Please design the wheel for a baby walker's twin-wheel castors. A walker has eight castors, so we need 960,000 wheels a year and cost per piece counts.

The two wheels turn separately on one 5 mm axle, either side of a boss 15.1 mm wide and about 11 mm across. The axle's domed heads are 8.7 mm wide and 3 mm high, with 30.6 mm between them. The castor's 13 mm upright sleeve stands between the wheels, 24 mm ahead of the axle.

When the walker's base is stood on edge, the floor is 51 mm from the sleeve's axis, and a hanging wheel must not touch it. Load is up to 88 N a wheel, on hard floors and carpet, at a child's walking pace. Children can reach the wheels.

The floor limit sets the diameter. With the axle 24 mm from the sleeve, a radius of 27 mm would touch, so I take 25 mm and keep 2 mm clear.

Polypropylene is cheap, tough and runs on steel without grease. At 88 N the bore sees 88 / (5 x 7.5) = 2.3 MPa. The wheel is injection moulded in one piece, open toward the castor, with walls near 2 mm so that it cools fast and evenly. Six thin ribs tie the hub to the tread.

The hub is 7.5 mm long. Two hubs and the boss fill 30.1 of the 30.6 mm between the axle's heads, which leaves 0.5 mm of play for free running. The bore is 5.2 mm.

The wheel is 11 mm wide, so its outer face stands 3.5 mm beyond the hub. The 3 mm axle head sits in that well, where it cannot catch on furniture or fingers. The tread's outer edge is rounded at 2.5 mm.

The model, in FreeCAD:

```python
"""Wheel."""

from math import radians, tan
import FreeCAD as App
import Part
from FreeCAD import Vector

DRAFT = 0.6
AXLE_HOLE = 5.2
WHEEL_D = 50
WHEEL_W = 11


def fin(start, end, tip, root, thick=1.2):
    """A rib along x from start to end, thick at its tip and drafted toward its root."""
    wide = thick / 2 + abs(root - tip) * tan(radians(DRAFT))
    points = [(-thick / 2, tip), (thick / 2, tip), (wide, root), (-wide, root)]
    outline = Part.makePolygon([Vector(start, y, z) for y, z in points + points[:1]])
    return Part.Face(outline).extrude(Vector(end - start, 0, 0))


def round_circle(shape, circle_radius, fillet_radius):
    """Fillet the circular edges of the given radius."""
    edges = [e for e in shape.Edges
             if isinstance(e.Curve, Part.Circle) and abs(e.Curve.Radius - circle_radius) < 1e-4]
    return shape.makeFillet(fillet_radius, edges)


WHEEL_HUB = WHEEL_W - 3.5

r, w = WHEEL_D / 2, WHEEL_W
profile = [(AXLE_HOLE / 2, 0), (5, 0), (5.1, WHEEL_HUB - 2), (6.8, WHEEL_HUB - 1), (7, w - 2), (r - 2.4, w - 3), (r - 2.2, 0.5), (r, 0.5),
           (r - 0.2, w - 1), (4.9, w), (4.7, WHEEL_HUB), (AXLE_HOLE / 2, WHEEL_HUB)]
outline = Part.makePolygon([Vector(x, 0, z) for x, z in profile + profile[:1]])
wheel = Part.Face(outline).revolve(Vector(0, 0, 0), Vector(0, 0, 1), 360)
# round the tread's shoulder and the rim of the hub recess
wheel = round_circle(wheel, r - 0.2, 2.5)
wheel = round_circle(wheel, 4.9, 0.8)

rib = fin(4.8, r - 1.5, 3, w - 1.8)
for a in range(0, 360, 60):
    wheel = wheel.fuse(rib.rotated(Vector(0, 0, 0), Vector(0, 0, 1), a))

result = wheel
Part.show(result)
```
